The front frame of a console's folding screen; 20,000 a year, flame class V-0. Datum: hinge axis, mid-width; y up the lid, z to the user; mm.

- LCD 430.4 x 254.6 x 9.9, centre y = 180, front z = 5.1, foam behind; visible area 409.8 x 230.4.
- Face sheet 431 x 286.5 x 1 from y = 23, front z = 8.5, taped on.
- Six light pipes, diameter 3, collars 4.5 x 0.8 under the sheet: x = -200 to -120, y = 39.
- Back shell: inside z = -7, sides x = ±218.9. Seats at z = -4.5 with 3.4 holes: x = ±45 and ±125, y = 17.
- Handle from y = 312.2, with pockets against the shell at x = ±193: 20.6 wide, 4 deep, 2 high.
- Fixed hinge covers 48 wide at x = ±165.5: stay below y = 11. From each, on the axis, an 11 mm barrel runs outward; from the left one a 5 mm harness runs inward.
- Hinge ribs 7 wide cross to the shell's sides at y = 31 and 47, z = -4.5 to 2.5.

Window, seats, ribs and bosses belong in one injection moulding, and PC-ABS V0 meets the flame class.

The frame is 436 wide with 2 mm walls, which leaves the LCD about 0.7 mm a side. The LCD rests on a border 2.4 thick behind the recessed face sheet. Three ribs above it and three below locate it with 0.4 mm of play on each side. The window is 2 mm larger than the visible area each way.

Fastening follows the free space. At the foot there is room for four screw bosses. At the top only 2.7 mm lie between LCD and wall, too little for a 6 mm boss. Two tabs there reach 3 mm beyond the frame into the handle's pockets and are trapped against the shell.

Notches let hinge covers, barrels, harness and ribs pass. All open toward the back, and those in the walls lean by 3 degrees, so the mould halves shut along them without slides.

The model, in FreeCAD:

```python
"""Lid frame."""

import FreeCAD as App
import Part
from FreeCAD import Vector
from math import cos, radians, sin, sqrt, tan

WIDTH = 436
DRAFT = 1
LEAN = 3  # of notches, along which the halves of a mould shut on each other
DIMPLE_H = 2.5
BOSS_D, PILOT = 6.4, 2.3  # for 2.9 tapping screws
COVER_X = 165.5
ARM_X = 203
ARM_W = 18
ARM_R = 5.5
RIB_W = 7
RIB_Y = (31, 47)
FACE_Z = 8.5
BACK_Z = -7
LID_FOOT = -8
LID_TOP = 312
LID_WALL = 2
LID_SEAT = BACK_Z + DIMPLE_H
LID_DRAFT = tan(radians(0.6))
NOTCH_W, NOTCH_TOP = 50, 11.5
NOTCH_R = 0.01  # of the notch corners at the back, which grows with the draft
SCREEN_Y, ACTIVE, PANEL = 180, (409.8, 230.4), (430.4, 254.6, 9.9)
FACE_BOX, FACE_T = (-215.5, 23, 215.5, 309.5), 1
PANEL_Z = FACE_Z - FACE_T - 2.4
TOUCH_KEYS, LENS_D = [(-200 + 16 * k, 39) for k in range(6)], 3
COLLAR_D, COLLAR_T = 4.5, 0.8
FLANGE_Y = (26, 308)
BEND_ROOM = 0.4  # the sides of the lid frame stand clear of the back shell's bends
LID_SCREWS = [(x, 17) for x in (-125, -45, 45, 125)]
TAB_X, TAB = 193, (20, 4, 2)  # the handle traps these tabs of the frame


def mirrored(half):
    return half + [(-x, y) for x, y in reversed(half)]


def tapered_box(low, high, z0, z1):
    """A box from rectangle low at z0 to rectangle high at z1, each (x0, y0, x1, y1)."""
    wedge = Part.makeWedge(
        low[0], z0, -low[3], -high[3], high[0],
        low[2], z1, -low[1], -high[1], high[2],
    )
    return wedge.rotated(Vector(0, 0, 0), Vector(1, 0, 0), 90)


def rounded_box(x0, y0, x1, y1, z0, z1, r):
    """A box with rounded upright edges."""
    box = Part.makeBox(x1 - x0, y1 - y0, z1 - z0, Vector(x0, y0, z0))
    upright = [e for e in box.Edges if e.BoundBox.XLength < 0.1 and e.BoundBox.YLength < 0.1]
    return box.makeFillet(r, upright)


def arch(r, foot):
    """A notch round the hinge axis, which widens down to its foot."""
    a = radians(LEAN)
    x = r / cos(a) - foot * tan(a)
    left, right = Vector(COVER_X, -x, foot), Vector(COVER_X, x, foot)
    start = Vector(COVER_X, r * cos(a), r * sin(a))
    end = Vector(COVER_X, -r * cos(a), r * sin(a))
    return Part.Face(Part.Wire([
        Part.makeLine(left, right),
        Part.makeLine(right, start),
        Part.Arc(start, Vector(COVER_X, 0, r), end).toShape(),
        Part.makeLine(end, left),
    ]))


def lid_body(inset=0):
    side, foot, top = WIDTH / 2 - inset, LID_FOOT + inset, LID_TOP - inset
    notch, notch_top = NOTCH_W / 2 + inset, NOTCH_TOP + inset
    front = FACE_Z - inset

    def outline(d, z):
        return [Vector(x, y, z) for x, y in mirrored([
            (COVER_X - notch - d, foot + d),
            (COVER_X - notch - d, notch_top - NOTCH_R),
            (COVER_X - notch + NOTCH_R, notch_top + d),
            (COVER_X + notch - NOTCH_R, notch_top + d),
            (COVER_X + notch + d, notch_top - NOTCH_R),
            (COVER_X + notch + d, foot + d),
            (side - d, foot + d),
            (side - d, top - d),
        ])]

    def corner(p, q):
        """Centre of the arc from p to q in a corner of a notch."""
        return Vector(p.x if p.y > q.y else q.x, min(p.y, q.y), p.z)

    def corner_arc(p, q):
        c = corner(p, q)
        return Part.Arc(p, c + (p + q - c * 2) * (1 / sqrt(2)), q).toShape()

    lower = outline(0, BACK_Z)
    upper = outline((front - BACK_Z) * LID_DRAFT, front)
    faces, lower_edges, upper_edges = [], [], []
    for i in range(len(lower)):
        j = (i + 1) % len(lower)
        a, b, c, d = lower[i], lower[j], upper[j], upper[i]
        if i in (1, 3, 11, 13):  # corners of the notches
            faces.append(Part.makeLine(a, d).revolve(corner(a, b), Vector(0, 0, -1), 90))
            lower_edges.append(corner_arc(a, b))
            upper_edges.append(corner_arc(d, c))
        else:
            faces.append(Part.Face(Part.makePolygon([a, b, c, d, a])))
            lower_edges.append(Part.makeLine(a, b))
            upper_edges.append(Part.makeLine(d, c))
    faces.append(Part.Face(Part.Wire(lower_edges)))
    faces.append(Part.Face(Part.Wire(upper_edges)))
    body = Part.makeSolid(Part.Shell(faces))

    foot_edges = [
        e for e in body.Edges if e.BoundBox.ZMin > front - 0.1 and e.BoundBox.YMax < 0
    ]
    body = body.makeFillet(-LID_FOOT - inset, foot_edges)
    if inset:
        # all but the foot and the long edges of the rounded front
        edges = []
        for e in body.Edges:
            b = e.BoundBox
            if (
                b.ZMax > BACK_Z + 1
                and (b.ZMin > front - 0.1 or b.YMax < NOTCH_TOP)
                and (b.YMin > NOTCH_TOP or b.XLength < 1)
            ):
                edges.append(e)
        body = body.makeFillet(inset / 2, edges)
    return body


def windows():
    """The screen's window, and the holes that light the touch keys."""
    x, y = ACTIVE[0] / 2 + 1, ACTIVE[1] / 2 + 1
    screen = rounded_box(-x, SCREEN_Y - y, x, SCREEN_Y + y, PANEL_Z, FACE_Z, 0.6)
    keys = [
        Part.makeCylinder(LENS_D / 2 + 0.1, FACE_Z - PANEL_Z, Vector(x, y, PANEL_Z))
        for x, y in TOUCH_KEYS
    ]
    return [screen] + keys


def lid_hollows():
    x0, y0, x1, y1 = FACE_BOX
    # seat of the face sheet
    sheet = rounded_box(
        x0 - 0.3, y0 - 0.3, x1 + 0.3, y1 + 0.3, FACE_Z - FACE_T, FACE_Z, 2 + 0.3
    )
    # the face sheet traps the collar of each light pipe
    depth = COLLAR_T + 0.15
    collars = [
        Part.makeCylinder(COLLAR_D / 2 + 0.15, depth, Vector(x, y, FACE_Z - FACE_T - depth))
        for x, y in TOUCH_KEYS
    ]
    return [sheet] + windows() + collars


def side_notch(y, width, height):
    """A notch through the side of the frame, which widens down to its foot."""
    outline = mirrored([(width / 2, 0), (width / 2 - height * tan(radians(LEAN)), height)])
    points = [Vector(ARM_X, y + u, BACK_Z + v) for u, v in outline]
    return Part.Face(Part.makePolygon(points + points[:1])).extrude(Vector(2 * ARM_W, 0, 0))


def lid_notches():
    # for arms and harness
    length = NOTCH_W / 2 + 2 * LID_WALL
    notches = [
        arch(ARM_R + 0.25, BACK_Z).extrude(Vector(length, 0, 0)),
        arch(4, BACK_Z).extrude(Vector(-length, 0, 0)),
    ]
    for y in RIB_Y:  # for the ribs of the hinge arms
        notches.append(side_notch(y, RIB_W + 1.6, 10))
    # for the bends of the back shell
    notches.append(side_notch(sum(FLANGE_Y) / 2, FLANGE_Y[1] - FLANGE_Y[0] + 1, BEND_ROOM))
    return notches + [n.mirror(Vector(0, 0, 0), Vector(1, 0, 0)) for n in notches]


# the hollow is deeper at the foot than behind the panel's seat
seat_y = FACE_BOX[1] - 2
foot_hollow = lid_body(LID_WALL).common(
    Part.makeBox(WIDTH, seat_y - LID_FOOT, 20, Vector(-WIDTH / 2, LID_FOOT, BACK_Z - 1))
)
side, top = WIDTH / 2 - LID_WALL, LID_TOP - LID_WALL
inward = (PANEL_Z - BACK_Z) * LID_DRAFT
panel_hollow = tapered_box(
    (-side, seat_y, side, top),
    (-side + inward, seat_y, side - inward, top - inward),
    BACK_Z,
    PANEL_Z,
)
panel_hollow = panel_hollow.makeFillet(LID_WALL / 2, [
    e for e in panel_hollow.Edges
    if e.BoundBox.ZMax > BACK_Z + 1 and e.BoundBox.YMax > seat_y + 1
])
frame = lid_body().cut(foot_hollow).cut(panel_hollow).removeSplitter()

# ribs that locate the panel
ribs = []
slope = 6 * tan(radians(DRAFT))
for s, length in ((-1, 7), (1, 3)):
    y = SCREEN_Y + s * (PANEL[1] / 2 + 0.4 + length / 2)
    for x in (-90, 0, 90):
        u, v = 1.4 / 2, length / 2
        ribs.append(tapered_box(
            (x - u + slope, y - v + slope, x + u - slope, y + v - slope),
            (x - u, y - v, x + u, y + v),
            PANEL_Z - 6,
            PANEL_Z,
        ))
frame = frame.multiFuse(ribs)

boss_h = FACE_Z - LID_WALL - LID_SEAT
screws = [Vector(x, y, LID_SEAT) for x, y in LID_SCREWS]
frame = frame.multiFuse(
    [Part.makeCone(BOSS_D / 2 - 0.3, BOSS_D / 2 - 0.1, boss_h, p) for p in screws]
)
for p in screws:
    frame = frame.cut(Part.makeCone(PILOT / 2 + 0.05, PILOT / 2 - 0.05, boss_h, p))

frame = frame.multiFuse([
    Part.makeBox(TAB[0], TAB[1], TAB[2], Vector(x - TAB[0] / 2, LID_TOP - 1, BACK_Z))
    for x in (-TAB_X, TAB_X)
])

for tool in lid_notches() + lid_hollows():
    frame = frame.cut(tool)

result = frame.removeSplitter()
Part.show(result)
```
